We need 2,500 covers a year for the small cable box at the foot of a robot arm, where dust and splashes must stay out. The box's mouth is 116 × 50 mm outside with 4 mm corners, one short end stands flush against the arm's foot, and four M3 threaded posts, centred on the mouth at 104.8 × 38.8 mm, stand 2 mm above the rim. A foam strip on the rim, 3 mm thick when free, is pressed down to the posts' height and pushes back with about 0.2 N per mm of edge. The strip is 3.2 mm wide and runs outside the posts. The cover is held by M3x8 button head sealing screws, with an O-ring under each head.

The cover only has to stay flat between screws 105 mm apart while the foam pushes up. A plain sheet does that, so I laser-cut 5052-H32 and paint it, with no tooling.

Thickness is the one real choice. Half the lid's width, 25 mm, carries one long edge. At 3 mm it bows 5 × 0.2 × 104.8⁴/(384 × 70,000 × 56), about 0.08 mm, out of 1 mm of squeeze. At 1.5 mm it would bow eight times as much, and most of the squeeze would be gone in the middle.

It is 115.4 mm long, so 0.3 mm stays free at the end next to the foot and paint can't jam it. The four holes are 3.4 mm. They lie inside the foam, so the O-rings under the screw heads have to seal them; plain screws would let water in. The lid sits on the posts, so the screws can't crush the foam.

CAD program (build123d, mm):

```python
"""Box lid."""

from build123d import *

CLEARANCE = {2: 2.4, 3: 3.4, 4: 4.5, 5: 5.5, 6: 6.6, 8: 8.5, 16: 17.5}
BOX_LENGTH = 116
BOX_WIDTH = 50
BOX_LID = 3
BOX_SCREW_INSET = 5.6


def lid_screws():
    return GridLocations(BOX_LENGTH - 2 * BOX_SCREW_INSET, BOX_WIDTH - 2 * BOX_SCREW_INSET, 2, 2)


with BuildPart() as lid:
    with BuildSketch():
        RectangleRounded(BOX_LENGTH - 0.6, BOX_WIDTH, 3)
        with lid_screws():
            Circle(CLEARANCE[3] / 2, mode=Mode.SUBTRACT)
    extrude(amount=BOX_LID)

result = lid.part
```
